The wrist of a palletizing robot hangs on this shaft at the tip of the upper arm. The shaft stays still in the arm, and the wrist's housing swings about it on two tapered roller bearings.

From the arm's middle plane: the arm's hub has a 50 mm H7 bore, which ends 64 mm out on the nut's side and 65 mm out on the other. Spacers fill the room to the bearings, 50 × 80 × 20 mm, whose tapers open outward and whose inner rings lie from 92 to 112 mm on either side. On one side a shim of about 1 mm, picked in steps of 0.05 mm, lies behind the inner ring and sets the bearings' preload. A lock nut there, M50 × 1.5 and 13 mm wide, draws the ring home against it, so this ring must slide. Caps close the housing at ±135 mm, with 74 mm free inside them. The levelling rod pushes outside the bearings, on the nut's side, and loads the nearer one with 16 kN. The shaft must not turn while the nut is tightened. We build 600 robots a year.

Everything on the shaft is clamped in one row, so it needs a head at one end and a thread at the other. It is turned from quenched and tempered 42CrMo4, 250 mm long.

The head is 60 mm across and 12 mm thick, and bears on the far inner ring. It ends at −124 mm and the thread at 126 mm, both inside the caps. The thread is 18 mm long, so that the nut can follow the inner ring.

The journal is ground to 49.98 mm, which lets the ring slide under the nut's pressure. The taper carries the 16 kN at its pressure centre, 110 mm from the arm's middle. That is 46 mm outside the hub's bore, and bends the 50 mm section with 736 N m: 60 MPa.

Two 6 mm holes in the head, on a 40 mm circle, take a pin spanner that holds the shaft against the nut.

The part in FreeCAD (millimetres):

```python
"""Wrist shaft."""

import FreeCAD as App
import Part
from FreeCAD import Vector

LEAD_IN = 1
JOURNAL_PLAY = 0.02


def spun(points):
    """A round piece from its half section: points (radius, z)."""
    outline = [Vector(r, 0, z) for r, z in points]
    face = Part.Face(Part.makePolygon(outline + outline[:1]))
    return face.revolve(Vector(0, 0, 0), Vector(0, 0, 1), 360)


def drilled(d, depth, level, x, y):
    """The room of a drilled hole that goes up from a level, with its drill point."""
    r = d / 2
    tool = spun([(0, -3), (r, -3), (r, depth), (0, depth + 0.3 * d)])
    return tool.translated(Vector(x, y, level))


collar = 60 / 2
journal = (50 - JOURNAL_PLAY) / 2

WRIST_SHAFT = [
    (0, -124),
    (collar - LEAD_IN, -124),
    (collar, -124 + LEAD_IN),
    (collar, -112 - LEAD_IN),
    (collar - LEAD_IN, -112),
    (journal, -112),
    (journal, 126 - LEAD_IN),
    (journal - LEAD_IN, 126),
    (0, 126),
]
WRIST_SHAFT_HOLES = [drilled(6, 8, -124, x, 0) for x in (20, -20)]

result = spun(WRIST_SHAFT).cut(WRIST_SHAFT_HOLES)
Part.show(result)
```
